The vertical ram of a measuring machine is 40 mm square and slides on air. Low on two opposite faces, pads stand side by side in pairs to stop it twisting. Design the pad's body.

- Pads of a pair are pressed on by 5 mm balls, 21 mm apart across the face, with ball centres 10.5 mm above it. Both pads must stay on the face.
- Preload 125 N each; twisting adds up to 80 N. Air at 0.55 MPa, film 6 microns.
- The wall behind is 14 mm above the face.
- An M4 screw's tip, 13 mm from the ball along the ram, reaches down to 9.5 mm and keeps the pad straight.
- M3 ports at both ends, at height 5: one takes the air fitting, the other a plug.
- O-ring of 1 mm cord round the stud's 5 mm neck, and a glued graphite plate 2.5 mm thick, cut to suit.
- 160 a year.

Two pads at 21 mm centres on a 40 mm face can be 19 mm wide at most before they reach its edges. At 17 mm they stay 1 mm inside and leave 4 mm between them. The missing area is found lengthwise, in a pad of 40 x 17 mm. Inside its rim the graphite measures 37 x 14 mm, which at 0.55 MPa is 285 N in theory. Pressure falls off toward the edges, so the pad lifts about 250 N at most, for a load of 205: enough, with a fifth to spare.

An oblong pad is milled, from aluminium bar. Its ends reach only 20 mm from the ball, so at full load they bend about 1.2 microns, and no rib is needed.

So narrow a face is fed by a single groove, 2 mm wide, which joins the drillings from both ports. The back has the ball's cone with the O-ring's seat, and a 4.5 mm hole on either side of it. The screw's tip stands loosely in one: it stops the pad from turning but leaves it free to tilt.

The part in CadQuery (millimetres):

```python
"""Narrow pad."""

import math
import cadquery as cq

BOTH = (-1, 1)

PITCH = {3: 0.5, 4: 0.7, 5: 0.8, 6: 1, 8: 1.25, 10: 1.5, 12: 1.75, 16: 2}
DRILL_POINT = 0.3  # height of a drill's cone, in diameters
PAD_T = 12
PORT_Z = 5
PORT_DEPTH = 5
NARROW_PAD = (40, 17)
PAD_R = 5
PAD_RIM, FACE_T, FEED_RING_IN, FEED_RING = 1.5, 2.5, 6, 2
BALL_D = 5
BALL_Z = 10.5
KEEPER_SEAT = (6.6, 1.5)
KEY_HOLE = (4.5, 3)
NARROW_KEY_X = 13


def drill(d, depth):
    """A pointed drill going down from the origin, depth measured to its full diameter."""
    return (
        cq.Workplane("XZ")
        .polyline([(0, 0), (d / 2, 0), (d / 2, -depth), (0, -depth - DRILL_POINT * d)])
        .close()
        .revolve(360, (0, 0), (0, 1))
    )


def ball_socket(pad):
    socket, cone_tip = BALL_D + 0.1, BALL_Z - BALL_D / 2 / math.sin(math.radians(59))
    seat_d, seat_depth = KEEPER_SEAT
    seat = cq.Workplane("XY", origin=(0, 0, PAD_T)).circle(seat_d / 2).extrude(-seat_depth)
    return pad.cut(drill(socket, PAD_T - cone_tip - DRILL_POINT * socket).translate((0, 0, PAD_T))).cut(seat)


def oblong_pad(length, width, key_x):
    pad = cq.Workplane("XY").rect(length, width).extrude(PAD_T).edges("|Z").fillet(PAD_R)
    face = (
        cq.Workplane("XY")
        .rect(length - 2 * PAD_RIM, width - 2 * PAD_RIM)
        .extrude(FACE_T)
        .edges("|Z")
        .fillet(PAD_R - PAD_RIM)
    )
    pad = ball_socket(pad.cut(face))
    for s in BOTH:
        pad = pad.cut(drill(*KEY_HOLE).translate((s * key_x, 0, PAD_T)))
        port = (
            drill(3 - PITCH[3], 2 * PORT_DEPTH)
            .rotate((0, 0, 0), (0, 1, 0), s * 90)
            .translate((s * length / 2, 0, PORT_Z))
        )
        thread = cq.Workplane("YZ", origin=(s * length / 2, 0, PORT_Z)).circle(3 / 2).extrude(-s * PORT_DEPTH)
        pad = pad.cut(port).cut(thread)
    # the groove under the face, from port to port
    x = length / 2 - FEED_RING_IN - 2
    groove = cq.Workplane("XY", origin=(0, 0, FACE_T)).slot2D(2 * x + FEED_RING, FEED_RING).extrude(FEED_RING)
    return pad.cut(groove)


result = oblong_pad(*NARROW_PAD, NARROW_KEY_X)
```
